This part closes the frame of a small quadcopter from above and is the deck for everything on top of it. Positions are from the craft's centre, x forward. Eight captive M2 nuts for the arm screws sit at 5 and 16 mm on four lines at 48.1 degrees to the x axis; each has a knurled shank 1.4 mm long, wants a 3.7 mm hole, and needs 4.2 mm from its axis to any edge. Four M2 screws for the circuit board stand 18.0 mm out on the x and y axes. The tail unit takes two M2 screws at (-28, ±4.8) and the nose unit two at (26, ±4.8). Four skid horns rise through this level at |x| = 3 to 7.6 and |y| = 15.5 to 17.5 mm, and must be stopped from moving inward. Each arm lifts with 3.3 N at 72.6 mm from the centre. We build 1,000 craft a year.

The nut shanks are 1.4 mm long, so I take 1.5 mm sheet: the nuts stay just short of the arms below. Phenolic laminate, routed in one outline, suits a flat part with many holes.

The deck is a strip 16 mm wide from x = -31.5 to 29.5, which carries both end units and the front and rear board screws. In the middle it widens to the arm screws. Its shoulders at y = ±15.4 back the horns with 0.1 mm of play.

Between each pair of horns a lobe 5.6 mm wide reaches out to the side board screw. It leaves 0.2 mm to each horn, so it also locates the skid lengthwise.

The outer nuts would stand too near the shoulder's edge. A wing out to y = 17 at each one gives 4.4 mm from axis to edge, and it starts 1 mm outside the horn. Round reliefs clear the corners beside the lobes.

The part in CadQuery (millimetres):

```python
"""Top plate. Its shoulders back the skid horns from inside."""

import math
import cadquery as cq

ROTOR_X, ROTOR_Y = 48.5, 54
ROTORS = {  # side along x, side along y, sense of rotation, angle of the propeller screws
    "rear right": (-1, -1, 1, 206),
    "front right": (1, -1, -1, -23),
    "front left": (1, 1, 1, 35),
    "rear left": (-1, 1, -1, 38),
}
M2_CLEAR = 2.2
PRESS_NUT_SHANK = (3.7, 1.4)
PLATE_T = 1.5
RELIEF_D = 1.8  # corner relief beside a lobe
ARM_HOLES = (5, 16)  # clamping screws, from the centre
LOBE_R, TOP_SHOULDER_X = 2.8, 13.5
NUT_WING = (8.6, 17)  # inner corner of the wing round each outer press nut, which needs 4.2 from its axis to an edge
DECK_W, DECK_NECK, DECK_REAR, DECK_FRONT = 16, 17, -31.5, 29.5
TAIL_SCREW_X, NOSE_SCREW_X, END_SCREW_Y = -28, 26, 4.8
CAGE_Y = 15.5
HORN_PLAY = 0.1
STACK_PITCH = 25.5
STACK_R = STACK_PITCH / math.sqrt(2)


def rounded_outline(corners):
    """A closed face through corners (x, y, radius)."""
    points = [c[:2] for c in corners]
    outline = cq.Sketch().polygon(points + points[:1])
    for x, y, r in corners:
        if r:
            outline = outline.reset().vertices(cq.selectors.NearestToPointSelector((x, y, 0))).fillet(r)
    return outline.reset()


def both_sides(half):
    """Corners of an outline that is symmetric about the x axis."""
    return [(x, -y, *rest) for x, y, *rest in half] + half[::-1]


def arm_angle(sx, sy):
    return math.atan2(sy * ROTOR_Y, sx * ROTOR_X)


ARM_ANGLES = [arm_angle(sx, sy) for sx, sy, *_ in ROTORS.values()]
ARM_SCREWS = [(s * math.cos(a), s * math.sin(a)) for a in ARM_ANGLES for s in ARM_HOLES]
STACK_SCREWS = [(STACK_R, 0), (0, STACK_R), (-STACK_R, 0), (0, -STACK_R)]
END_SCREWS = [(x, side * END_SCREW_Y) for x in (TAIL_SCREW_X, NOSE_SCREW_X) for side in (-1, 1)]


def both_ends(front):
    """Corners of half an outline that is symmetric about the y axis, from its front quarter."""
    return [(-x, y, r) for x, y, r in front[::-1]] + front


shoulder_y, (wing_x, wing_y) = CAGE_Y - HORN_PLAY, NUT_WING
wing = [(wing_x, shoulder_y, RELIEF_D / 2), (wing_x, wing_y, 0.5), (TOP_SHOULDER_X, wing_y, 3)]
front = [(LOBE_R, STACK_R + LOBE_R, LOBE_R - 0.2), (LOBE_R, shoulder_y, 0), *wing, (DECK_NECK, DECK_W / 2, 3)]
outline = (
    rounded_outline(both_sides([(DECK_REAR, DECK_W / 2, 2), *both_ends(front), (DECK_FRONT, DECK_W / 2, 2)]))
    .rarray(2 * LOBE_R + RELIEF_D, 2 * shoulder_y, 2, 2)
    .circle(RELIEF_D / 2, mode="s")
    .reset()
)

result = (
    cq.Workplane("XY")
    .placeSketch(outline)
    .extrude(PLATE_T)
    .faces(">Z")
    .workplane(origin=(0, 0, PLATE_T))
    .pushPoints(STACK_SCREWS + END_SCREWS)
    .hole(M2_CLEAR)
    .pushPoints(ARM_SCREWS)
    .hole(PRESS_NUT_SHANK[0])  # the nuts stay in the plate when an arm is changed
)
```
